Needed: the fixed ram of a track tensioner, 600 a year. A grease-filled cylinder slides on it and pushes the track's front wheel forward.

Lengths run forward from the front face of the plate that holds the ram:
- The plate is 16 mm thick. Its hole is 24.6 mm round with two flats 20.6 apart.
- A 3 mm washer and an M16 nut, 14.8 high, go on behind. The nut is reached only by a long socket, so the ram must not turn with it.
- The cylinder's bore is 35 mm. Its floor moves between 120 and 180, and the ram is to stop it at 120.
- Seal and wiper, 35 mm bore, travel with the cylinder. The seal's groove never goes beyond 85.
- Thrust: up to 18.9 kN, with mud outside the wiper.

The cylinder's floor has to meet the ram at 120 mm, and that fixes its length. In the foremost position 35 mm of ram still lies beyond the seal's groove, and 31 mm of it, up to the tapered tip, guides the cylinder.

Seal and wiper need a smooth surface that mud and rust don't spoil. The ram is turned from C45, ground and hard chromed, at 34.92 mm diameter. Its tip tapers by 1.5 mm over the last 4 mm, so it enters the seal without cutting it.

The thrust goes through the shoulder onto the plate: 18.9 kN on about 520 mm² is 36 MPa, so the nut only has to keep the ram in place. The foot behind the shoulder is 24 mm round with flats 20 apart, and these stop it from turning under the socket. It is 15 mm long, 1 mm less than the plate, so the nut pulls the shoulder tight. The M16 end reaches 38 mm back, past washer and nut.

CAD program (build123d, mm):

```python
"""Grease ram."""

from build123d import *

UNDER_TOP = (Align.CENTER, Align.CENTER, Align.MAX)
BIG_LEAD = 1  # lead-in chamfer at the end of the foot
BULKHEAD_Y = 315
HEAVY_T = 16  # the bulkhead, the plate that holds the ram and takes 19 kN in bending
YOKE_Y = 678
YOKE_T = 20
YOKE_RECESS = 3
SPRING_FITTED = 189
SLACKEN = 45
YOKE_AT = SPRING_FITTED - YOKE_RECESS  # from the spring's seat on the cylinder to the back of the yoke that the spring pushes
SEAT_Y = YOKE_Y - YOKE_T - YOKE_AT
ROD_THREAD = 16
GREASE_BORE = 35
GREASE_END = 8
RAM_L = SEAT_Y + GREASE_END - SLACKEN - BULKHEAD_Y
RAM_FOOT_D, RAM_FLATS, RAM_FOOT_L = 24, 20, HEAVY_T - 1  # the bulkhead holds it by two flats
RAM_SPIGOT_D, RAM_SPIGOT_L = ROD_THREAD, HEAVY_T + 22


def half_section(points):
    """Half the section of a turned piece, as (radius, height), ready to revolve about Z."""
    with BuildSketch(Plane.XZ) as section:
        with BuildLine():
            Polyline(*points, close=True)
        make_face()
    return section.sketch


def groove(r, floor_r, start, width):
    """The four corners of a square groove, in rising height."""
    return [(r, start), (floor_r, start), (floor_r, start + width), (r, start + width)]


RAM_R = GREASE_BORE / 2 - 0.04
RAM_HEAD = [(RAM_R - 1.5, RAM_L), (RAM_R, RAM_L - 4), (RAM_R, 0)]
RAM_FOOT = [(RAM_SPIGOT_D / 2 - 1.3, -RAM_SPIGOT_L), (RAM_SPIGOT_D / 2, 1.3 - RAM_SPIGOT_L), (RAM_SPIGOT_D / 2, -RAM_FOOT_L),
            (RAM_FOOT_D / 2 - BIG_LEAD, -RAM_FOOT_L), (RAM_FOOT_D / 2, BIG_LEAD - RAM_FOOT_L), (RAM_FOOT_D / 2, 0), (RAM_R, 0)]
RAM_RELIEF = (RAM_SPIGOT_D / 2, RAM_SPIGOT_D / 2 - 1.4, -RAM_FOOT_L - 4, 4)

with BuildPart() as ram:
    revolve(half_section([(0, RAM_L), *RAM_HEAD, *RAM_FOOT[-2::-1], (0, -RAM_SPIGOT_L)]), Axis.Z)
    revolve(half_section(groove(*RAM_RELIEF)), Axis.Z, mode=Mode.SUBTRACT)
    with GridLocations(2 * RAM_FLATS, 0, 2, 1):
        Box(RAM_FLATS, RAM_FOOT_D, RAM_FOOT_L, align=UNDER_TOP, mode=Mode.SUBTRACT)

result = ram.part
```
